Two of these hold down a 3 kg battery in a mobile robot. The pack is pushed in and pulled out lengthwise while they stay in place.

Interfaces, from the base plate's top face and the pack's centreline:
- The pack is 86 mm wide. It rests on rails 44.45 mm high and is 72 mm high itself.
- A foam pad 30 mm wide and about 3 mm thick goes between this part and the pack's top, and should be squeezed to about 2 mm.
- The base plate has M4 threads at 56 mm to each side of the centreline, reached from above.
- Electronics hang overhead, from 122 mm above the plate.

Load: when the robot hits a sill or is knocked over, allow five times the pack's weight, shared by two, so 75 N on each, upward or to either side. Lengthwise, stops screwed to the rails' ends hold the pack. Dry, indoors. 2,000 a year.

The pack must slide through, so the part is an open bridge with two feet. I bend it from 31.75 x 1.9 mm mild steel flat bar, drill it and zinc plate it; the bar already has its finished width, so nothing is cut but the length and two holes.

Inside it is 87 mm wide, 0.5 mm clear on each side of the pack. The inside height is 44.45 + 72 + 2 = 118.45 mm, which squeezes the pad from about 3 to 2 mm. The top comes to 120.4 mm, under the electronics at 122.

Sideways, the pack leans on one leg with 75 N at its middle, 80 mm up, and the top passes part of that to the other leg. Even if the upper corners were hinges, the worse leg would see 3.7 N m on a section of 19 mm3, or about 192 MPa, below the steel's 235.

The feet run out to 63 mm. Their 5 mm holes leave room for the spread of four bends in a row.

The model, in CadQuery:

```python
"""Battery strap."""

import cadquery as cq

THIN = 1.9
CLEAR = {2: 2.6, 3: 3.4, 4: 4.5, 5: 5.5, 6: 6.6}  # clearance holes
BATTERY_W = 86
BATTERY_H = 72
BATTERY_PLAY = 0.5
BATTERY_PAD = 2
RUNNER_H = 44.45
STRAP_W = 31.75
STRAP_SCREW_X = 56
STRAP_FOOT = 63

STRAP_H = RUNNER_H + BATTERY_H + BATTERY_PAD

leg = BATTERY_W / 2 + BATTERY_PLAY
near = [(-STRAP_FOOT, 0), (-leg, 0), (-leg, STRAP_H), (leg, STRAP_H), (leg, 0), (STRAP_FOOT, 0)]
far = [
    (STRAP_FOOT, THIN),
    (leg + THIN, THIN),
    (leg + THIN, STRAP_H + THIN),
    (-leg - THIN, STRAP_H + THIN),
    (-leg - THIN, THIN),
    (-STRAP_FOOT, THIN),
]

strap = (
    cq.Workplane("XZ")
    .polyline(near + far)
    .close()
    .extrude(STRAP_W / 2, both=True)
    # inside of the bends
    .edges("|Y and (not (<Z or >Z or <X or >X))")
    .fillet(THIN)
    # outside of the bends
    .edges("|Y and (<Z or >Z) and (not (<X or >X))")
    .fillet(2 * THIN)
)

screw_holes = (
    cq.Workplane("XY")
    .pushPoints([(STRAP_SCREW_X, 0), (-STRAP_SCREW_X, 0)])
    .circle((CLEAR[4] + 0.5) / 2)
    .extrude(THIN)
)

result = strap.cut(screw_holes)
```
